A crop-spraying drone carries a 6.4 kg battery that slides down into a bay, and this part must keep it there, even upside down (63 N), yet let go to one thumb. Take as datum the top of the 3 mm deck behind the bay, in line with the outer face of a ledge on the pack: the ledge is 40 mm wide, its top is 64.6 mm above the deck, and it stands 4.5 mm proud of the pack; the deck has two 4.5 mm holes, 20 mm apart and 10 mm behind that face. A cover about 13 mm above the deck leaves an opening 40 mm wide that reaches 11 mm either side of the datum, the place is wet outdoors, and 10,000 are needed a year.

The pack should lock itself as it drops in, so I make the catch one springy leaf with a barb, moulded in PA6-GF30 with its foot. A separate hinge and spring would add parts that corrode.

The leaf is 36 mm wide and thins from 2.6 mm at the foot to 2 mm near the top. The barb reaches 3 mm over the ledge, with 0.4 mm of play. Springing back those 3 mm over about 61 mm strains the root by 1.5 x 2.6 x 3 / 61² = 0.3%, low enough for daily use. A tab above the barb leans away from the pack for the thumb.

The 63 N pull acts about 4 mm from the leaf's middle and tends to rock it back. The barb's underside is therefore undercut by 0.4 mm, so that it doesn't turn into a ramp. A pull test should confirm the grip. The foot is 4 mm thick, with two 4.5 mm holes made by a slide in the mould.

The part in build123d (millimetres):

```python
"""Battery catch. A leaf on the deck behind the bay whose barb snaps over the battery's ledge; its underside is undercut, so that it doesn't turn into a ramp when a pull rocks the leaf back"""

import math
from build123d import *

Z = Vector(0, 0, 1)
BOTH = (1, -1)
CLEAR = {2: 2.4, 3: 3.4, 4: 4.5, 5: 5.5}  # clearance drills
CATCH_HEIGHT = 65
CATCH_WIDTH = 36
CATCH_FOOT = 4
CATCH_SCREWS = [(s * 10, 10) for s in BOTH]


def tan(degrees):
    return math.tan(math.radians(degrees))


def level(points, z):
    return [(x, y, z) for x, y in points]


def facing(point, direction):
    return Location(Plane(point, z_dir=direction))


CUT = Mode.SUBTRACT
STANDING = (Align.CENTER, Align.CENTER, Align.MIN)


def outline(points, plane=Plane.XY, r=0):
    """A polygon; r rounds all corners, or lists a radius for each."""
    radii = r if isinstance(r, list) else [r] * len(points)
    with BuildSketch(plane, mode=Mode.PRIVATE) as sketch:
        with BuildLine():
            Polyline(*points, close=True)
        make_face()
        for point, radius in zip(points, radii):
            if radius:
                fillet(sketch.vertices().sort_by_distance((*point, 0))[0], radius)
    return sketch.sketch


def boss(points, d, h, along=Z, taper=0, mode=Mode.ADD):
    """A round boss at each point, d across at its foot."""
    with Locations(*(facing(point, along) for point in points)):
        if taper:
            Cone(d / 2, d / 2 - h * tan(taper), h, align=STANDING, mode=mode)
        else:
            Cylinder(d / 2, h, align=STANDING, mode=mode)


def bore(points, d, depth, along=Z, taper=0):
    boss(points, d, depth, along, taper, CUT)


def slab(profile, plane, width, angle, mode=Mode.ADD):
    """A profile drawn out to both sides of its plane, with draft away from it."""
    with BuildPart(mode=Mode.PRIVATE) as body:
        extrude(profile, width / 2, dir=plane.z_dir)
        draft(body.faces().filter_by(plane, reverse=True), plane, angle)
        mirror(about=plane)
    add(body.part, mode=mode)


with BuildPart() as piece:
    profile = [(0, 0), (19, 0), (19, CATCH_FOOT), (2.6, CATCH_FOOT), (2, 79), (8.6, 87), (7, 88.3), (0, 80), (0, 75), (-3, CATCH_HEIGHT + 1.4), (-3, CATCH_HEIGHT), (0, CATCH_HEIGHT + 0.4)]
    slab(outline(profile, Plane.YZ, [3, 0, 0, 1.5] + [0] * 8), Plane.YZ, CATCH_WIDTH, 0.6)
    bore(level(CATCH_SCREWS, -1), CLEAR[4], 6)

result = piece.part
```
